Grip for the control levers of a toy excavator, put on by the child late in the assembly, without tools.

The lever's end is the datum: a flat face 11.4 mm wide and 5.4 deep. Below it:
- a central web 1.8 thick;
- on each side of the web a slot 2.4 wide and 4.6 deep, reaching 4.3 from the middle;
- under each slot a ledge 1.3 thick, open behind;
- outside 4.3, the slot runs on past the ledge.

Requirements:
- It must stay on when pulled, and carry 25 N fore and aft without loosening.
- Levers stand 26 apart; leave at least 6 between grips for fingers.
- Comfortable for an eight-year-old, with no sharp ends.
- Three per toy, 150,000 a year.

Two jobs are kept apart here: carrying the hand's force and staying on. Two stout fingers, each 2.3 × 2.2 mm, straddle the lever's web and take the force. With 25 N at the bar, 2.9 mm above the seat, they see about 25 × 2.9 / 3.7 = 20 MPa.

Two thin hooks outside them only keep the handle from lifting off. Each is 1 mm thick and 6.1 mm long, and must bend 0.4 mm to pass the ledge. That is a strain of about 1.6%, which ABS stands for a snap made once.

The grip is a bar of 5.4 mm diameter and 19 mm length with rounded ends, which leaves 7 mm to the next one. A flat foot as wide as the lever seats it squarely. Bar, fingers and hooks all lie on one plane, so a plain two-part injection mould opens through it and needs no slides.

The model, in CadQuery:

```python
"""Handle. Along x, with the origin in the middle of the bar and the lever's end at y = -HANDLE_SEAT; toward -y two fingers straddle the lever's web and carry the hand's force, and two hooks catch behind its ledges."""

import cadquery as cq

LATCH = 0.2
LEVER_W = 11.4
HANDLE_D, HANDLE_L, HANDLE_SEAT = 5.4, 19, 2.9
LEVER_WEB, FINGER, LEDGE_AT, LEDGE_T, LEDGE_H, HANDLE_BARB = 1.8, 2.2, 4.6, 1.3, 4.3, 0.5  # where the handle's fingers and hooks go

r, face = HANDLE_D / 2, LEDGE_H + 0.1
catch = -HANDLE_SEAT - LEDGE_AT - LEDGE_T - LATCH
finger = [(LEVER_WEB / 2 + 0.1, -2), (LEVER_WEB / 2 + 0.1, -6.2), (LEVER_WEB / 2 + 0.5, -6.8), (3.3, -6.8), (3.3, -2)]
leg = [(face, -2), (face, catch), (face - HANDLE_BARB, catch), (face - HANDLE_BARB, catch - 0.4), (face + 0.3, catch - 1.6), (face + 1, catch - 1.6), (face + 1, -2)]

bar = cq.Workplane("YZ").cylinder(HANDLE_L, r).edges("%CIRCLE").fillet(1)
seat = cq.Workplane("XY").box(LEVER_W, HANDLE_SEAT, 2 * (r - 0.5)).translate((0, -HANDLE_SEAT / 2, 0))
handle = bar.union(seat)
for points in (finger, leg):
    prong = cq.Workplane("XY").polyline(points).close().extrude(FINGER / 2, both=True)
    handle = handle.union(prong).union(prong.mirror("YZ"))

result = handle
```
